A toy quadcopter shares its body with a camera version. On the plain version something must close the lens hole and look like a lens.

Measure from the seat, a flat ring in the nose. In front of it is a round recess, 5.8 mm across and 0.8 mm deep. Behind it a 4.0 mm hole runs 1.6 mm through the ABS wall into the body, where 5.5 mm is free before the battery. The piece goes in from the front and stays for good. It carries no load beyond light knocks against walls, indoors. We need 100,000 a year, and they must cost next to nothing.

ABS matches the shell, so solvent cement bonds the two. It is injection moulded, parted under the flange.

The flange is 5.5 mm across and 0.9 mm thick. It drops into the recess with 0.15 mm all round and covers the hole. A 3.8 mm stem centres it with 0.1 mm of play for cement. The stem is 2 mm long, so it passes through the wall and its end stands free inside, where the gate mark does no harm.

The lens look comes from a raised boss, 4.6 mm across with a rounded rim, and a 0.9 mm pinhole in its middle. Behind the pinhole the stem is hollow, which keeps the wall near 0.9 mm in the stem and round the pinhole. Where stem, flange and boss meet it is thicker, about 1.35 mm, so a shallow ring of sink can still show on the visible face. Packing can do little about it, since it comes from the gate through the thinner stem, which freezes first. Look at the first shots: if the ring shows, a fine spark-eroded texture in the mould hides it on the face.

CAD program (build123d, mm):

```python
"""Nose plug. A dummy lens."""

from build123d import *

WALL = 0.9  # the least that fills in ABS
PLUG_D, PLUG_BOSS_D, PLUG_STEM_D, PINHOLE_D = 5.5, 4.6, 4.0, 0.9

stem = PLUG_STEM_D / 2 - 0.1
with BuildPart() as plug:
    with BuildSketch(Plane.XZ) as sketch:
        Polygon((PINHOLE_D / 2, 1.6), (PINHOLE_D / 2, 0.7), (stem - WALL, 0.7), (stem - WALL + 0.05, -2), (stem - 0.3, -2), (stem, -1.7), (stem, 0),
                (PLUG_D / 2, 0), (PLUG_D / 2, 0.9), (PLUG_BOSS_D / 2, 0.9), (PLUG_BOSS_D / 2 - 0.05, 1.6), align=None)
        fillet(sketch.vertices().sort_by_distance((PLUG_BOSS_D / 2, 1.6))[0], 0.35)
        fillet(sketch.vertices().sort_by_distance((PLUG_D / 2, 0.9))[0], 0.2)
    revolve(axis=Axis.Z)

result = plug.part
```
